Design the middle section of the drone's fuselage, 60 a year. Datum in mm: x forward from the wing's leading edge, z up from the ground.

- Front section joins permanently at x 6 (138 wide, z 6 to 149), tail cone at x −136 (122 wide, z 26 to 145).
- It hangs on two wing tubes: 16 diameter at x −62, z 130.3; 8 at x −125, z 127.2. Wing fairings share the load, 120 N at 3 g. A 12 × 3 bar crosses at x −28, z 128.4.
- Trays 3 thick: one 104 wide, underside z 84; one 88 wide, underside z 31, x −72 to −2, sliding out forward.
- Arming sockets at x −75, z 70: 21 × 10.4 left, 16 × 8.4 right.
- Electronics hatch: opening 50 wide, from x −22 aft, seat z 139; its front magnet, 6 × 3, sits at x −29. Battery hatch: M3 screw at x −3, through a tab in a recess 20 wide that ends at x −12, seat z 144.
- Wing wiring leaves at x −95, z 129.

Some rain gets in. Keep it light.

Light weight and many inside features at 60 a year point to a printed shell in foaming PLA with a 1.2 mm wall. It stands on its front joint, so the tray rails run up the print and need no support.

Each joint has a frame 8 mm wide and 4 thick for glue, with holes for three 2 mm pins that line up the outlines. The rear frame prints last, so a 16 mm ramp leads into it.

The upper tray rests on 1.6 mm rails. The lower one runs in grooves 3.4 mm high, which hold it down yet let it slide. The tube holes are 0.3 mm over size. The wall slopes inward at that height, so the wiring windows are cut square to it; a level cut would leave a feathered edge. The arming sockets sit in thickened bosses. A 3 mm hole in the belly drains the rain.

The part in CadQuery (millimetres):

```python
"""Pod centre. It hangs on the joiners and holds the trays and the arming sockets."""

import math
import cadquery as cq

LEFT, RIGHT = 1, -1
SIDES = (LEFT, RIGHT)
TUBE_PLAY = 0.3  # printed bore over a carbon tube
GLUE_GAP = 0.1
INSERT_D, INSERT_L = 4, 6
MAGNET_D, MAGNET_H = 6, 3
WING_Z = 125
RIB = 1.2
ROOT_Y = 75
MAIN_JOINER = (-62, 5.3, 16, 14)
REAR_JOINER = (-125, 2.2, 8, 6)
TIES = [(-28, 3.4), (-170, -2.8)]
TIE_W = 12
TIE_T = 3
WIRE_X = -95
WIRE_Z = 4
CENTRE_ROWS = [(6, 69, 6, 149, 76, 2.3, 2.3), (-30, 68.5, 7, 149.5, 77, 2.35, 2.3), (-65, 67.5, 10, 149.5, 80, 2.45, 2.3),
               (-100, 65, 16, 148, 84, 2.55, 2.3), (-136, 61, 26, 145, 89, 2.65, 2.3)]
POD_WALL, FRAME_W, FRAME_T, FRAME_RAMP = 1.2, 8, 4, 16
PIN_D, PIN_L, PIN_INSET, PIN_ANGLES = 2, 8, 4.5, (-90, 20, 160)
DRAIN_X = -3
DRAIN_D = 3
SILL_W = 4.5
HATCH_SCREW_X = -3
TAB_HALF = 10
TAB_END = -12
TAB_SEAT = 144
LID_FRONT, LID_END, LID_HALF, LID_SILL = -22, -150, 25, 139  # the avionics hatch
LID_MAGNETS = [(-29, 0), (-142, 0)]
PLY, RAIL = 3, 1.6
FLOOR_Z = 22
TRAY_Z = 84
TRAY_RAIL_Y = 46
STANDOFF = 6
POWER_TRAY_X, POWER_TRAY_W, POWER_TRAY_Z, POWER_RAIL_Y = (-72, -2), 88, FLOOR_Z + PLY + STANDOFF, 40
DRAWER_PLAY = 0.4
XT = {LEFT: (21, 21, 10.4), RIGHT: (16, 16, 8.4)}
ARMING_X = -75
ARMING_Z = 70


def block(x, y, z):
    """A block between two values on each axis."""
    middle = (sum(x) / 2, sum(y) / 2, sum(z) / 2)
    return cq.Workplane("XY", origin=middle).box(abs(x[1] - x[0]), abs(y[1] - y[0]), abs(z[1] - z[0]))


def cone(a, b, d):
    """A cylinder from point a to point b."""
    a, b = cq.Vector(a), cq.Vector(b)
    return cq.Workplane(cq.Plane(origin=a, normal=b - a)).circle(d / 2).extrude((b - a).Length)


def prism(points, z):
    """An outline in plan, between two heights."""
    return cq.Workplane("XY", origin=(0, 0, z[0])).polyline(points).close().extrude(z[1] - z[0])


def both_sides(half):
    return half + [(x, -y) for x, y in reversed(half)]


def pod_row(rows, x):
    a, b = next(((a, b) for a, b in zip(rows, rows[1:]) if x >= b[0]), rows[-2:])
    return tuple(p + (q - p) * (x - a[0]) / (b[0] - a[0]) for p, q in zip(a, b))


def shrunk(row, side, belly=None, back=None):
    return (row[0], row[1] - side, row[2] + (belly or side), row[3] - (back or side), *row[4:])


def pod_point(row, angle):
    """On the superellipse of that row, at an angle above its waist."""
    x, half, belly, back, waist, above, below = row
    c, s = math.cos(math.radians(angle)), math.sin(math.radians(angle))
    high, power = (back - waist, above) if s > 0 else (waist - belly, below)
    reach = (abs(c) ** power + abs(s) ** power) ** (-1 / power)
    return cq.Vector(x, half * c * reach, waist + high * s * reach)


def pod_section(row):
    halves, step = [], math.pi / 8
    for side in SIDES:
        points = [pod_point(row, 90 - side * 22.5 * k) for k in range(9)]
        ways = [cq.Vector(0, way * side * row[1] * step, 0) for way in (1, -1)]
        halves.append(cq.Edge.makeSpline(points, tangents=ways, parameters=list(range(9)), scale=False))
    return cq.Wire.assembleEdges(halves)


def pod_body(rows, wall=0):
    """The pod between the first and the last row, or the room inside that wall."""
    sections = []
    for k, row in enumerate(rows):
        a, b = rows[max(k - 1, 0)], rows[min(k + 1, len(rows) - 1)]
        sections.append(pod_section(shrunk(row, *(wall * math.hypot(1, (b[i] - a[i]) / (b[0] - a[0])) for i in (1, 2, 3)))))
    return cq.Workplane(obj=cq.Solid.makeLoft(sections))


def frame_funnel(rows, x, way, ramp):
    """The sections that leave a glue frame at the joint x; a ramp lets it print at the top."""
    throat = shrunk(pod_row(rows, x + way * FRAME_T / 2), FRAME_W)
    wide = shrunk(pod_row(rows, x + way * (FRAME_T + ramp)), -3)
    return [(x - way, *throat[1:]), (x + way * FRAME_T, *throat[1:]), wide]


def pod_room(rows, *funnel):
    """Begins a section's hollow: the inside of its wall, narrowed at its ends."""
    narrowed = cq.Solid.makeLoft([pod_section(row) for row in funnel], True)
    return pod_body(rows, POD_WALL).intersect(cq.Workplane(obj=narrowed))


def pin_places(row):
    return [pod_point(shrunk(row, PIN_INSET), angle) for angle in PIN_ANGLES]


rows, front, rear = CENTRE_ROWS, CENTRE_ROWS[0][0], CENTRE_ROWS[-1][0]
tab_outline = both_sides([(front + 8, TAB_HALF), (TAB_END + 6, TAB_HALF), (TAB_END, TAB_HALF - 6)])
lid_outline = both_sides([(LID_FRONT, LID_HALF - 12), (LID_FRONT - 12, LID_HALF), (LID_END + 19, LID_HALF), (LID_END, LID_HALF - 19)])

hollow = (
    pod_room(rows, *frame_funnel(rows, front, -1, 0.5), *frame_funnel(rows, rear, 1, FRAME_RAMP)[::-1])
    .cut(block((front + 1, rear - 1), (-LID_HALF - 1.6, LID_HALF + 1.6), (LID_SILL - RAIL, 160)))
    .cut(block((front + 1, LID_FRONT - 12), (-8, 8), (LID_SILL - MAGNET_H - RIB, 160)))
)
for side in SIDES:
    half, high = XT[side][1] / 2 + 2, XT[side][2] / 2 + 2
    boss = [(ARMING_X + half + 16, side * 72), (ARMING_X + half, side * 56), (ARMING_X - half, side * 56), (ARMING_X - half, side * 72)]
    hollow = (
        hollow
        .cut(block((front + 1, rear - 1), (side * TRAY_RAIL_Y, side * 80), (TRAY_Z - RAIL, TRAY_Z)))
        .cut(block((front + 1, POWER_TRAY_X[0]), (side * POWER_RAIL_Y, side * 80),
                   (POWER_TRAY_Z - RAIL, POWER_TRAY_Z + PLY + DRAWER_PLAY + RAIL)))
        .cut(prism(boss, (ARMING_Z - high, ARMING_Z + high)))
    )

magnet_x, magnet_y = LID_MAGNETS[0]
section = (
    pod_body(rows)
    .cut(hollow)
    .cut(prism(lid_outline, (LID_SILL, 160)))
    .cut(block((LID_FRONT - 13, rear - 1), (SILL_W - LID_HALF, LID_HALF - SILL_W), (LID_SILL - 10, LID_SILL + 1)))
    .cut(prism(tab_outline, (TAB_SEAT, 160)))
    .cut(cone((HATCH_SCREW_X, 0, TAB_SEAT + 1), (HATCH_SCREW_X, 0, TAB_SEAT - INSERT_L - 1), INSERT_D))
    .cut(cone((magnet_x, magnet_y, LID_SILL + 0.5), (magnet_x, magnet_y, LID_SILL - MAGNET_H), MAGNET_D + 2 * GLUE_GAP))
)
for x, z, d, _ in (MAIN_JOINER, REAR_JOINER):
    section = section.cut(cone((x, -ROOT_Y, WING_Z + z), (x, ROOT_Y, WING_Z + z), d + TUBE_PLAY))

tie_x, tie_z = TIES[0][0], TIES[0][1] + WING_Z
section = (
    section
    .cut(block((tie_x - TIE_W / 2 - 0.15, tie_x + TIE_W / 2 + 0.15), (-ROOT_Y, ROOT_Y),
               (tie_z - TIE_T / 2 - 0.25, tie_z + TIE_T / 2 + 0.05)))
    .cut(block((MAIN_JOINER[0] - 5, MAIN_JOINER[0] + 5), (-LID_HALF, LID_HALF), (WING_Z, LID_SILL + 1)))
)

# The wiring's window and the top of the joiner's hole are cut square to the wall, so that no edge is feathered
window = [(WIRE_X + u, WING_Z + WIRE_Z + v) for u, v in both_sides([(16, 12), (-11, 12), (-20, 1)])]
for side in SIDES:
    way = cq.Vector(0, side, 1).normalized() * 10
    window_wire = cq.Wire.makePolygon([cq.Vector(x, side * 52, z) - way for x, z in window], close=True)
    half, high = (size / 2 + GLUE_GAP for size in XT[side][1:])
    section = (
        section
        .cut(cq.Workplane(obj=cq.Solid.extrudeLinear(window_wire, [], way * 2)))
        .cut(cone((MAIN_JOINER[0], side * 40.5, 131), (MAIN_JOINER[0], side * 50.5, 141), 10))
        .cut(block((ARMING_X - half, ARMING_X + half), (side * 50, side * 80), (ARMING_Z - high, ARMING_Z + high)))
    )

section = section.cut(cone((DRAIN_X, 0, 0), (DRAIN_X, 0, FLOOR_Z), DRAIN_D))  # for the rain that gets in
groove = POWER_TRAY_W / 2 + DRAWER_PLAY
section = section.cut(
    block((front + 1, POWER_TRAY_X[0] - 1), (-groove, groove), (POWER_TRAY_Z, POWER_TRAY_Z + PLY + DRAWER_PLAY))
)

pin_reach = cq.Vector(PIN_L / 2 + 0.3, 0, 0)
for row in (rows[0], rows[-1]):
    for p in pin_places(row):
        section = section.cut(cone(p + pin_reach, p - pin_reach, PIN_D + 2 * GLUE_GAP))

result = section
```
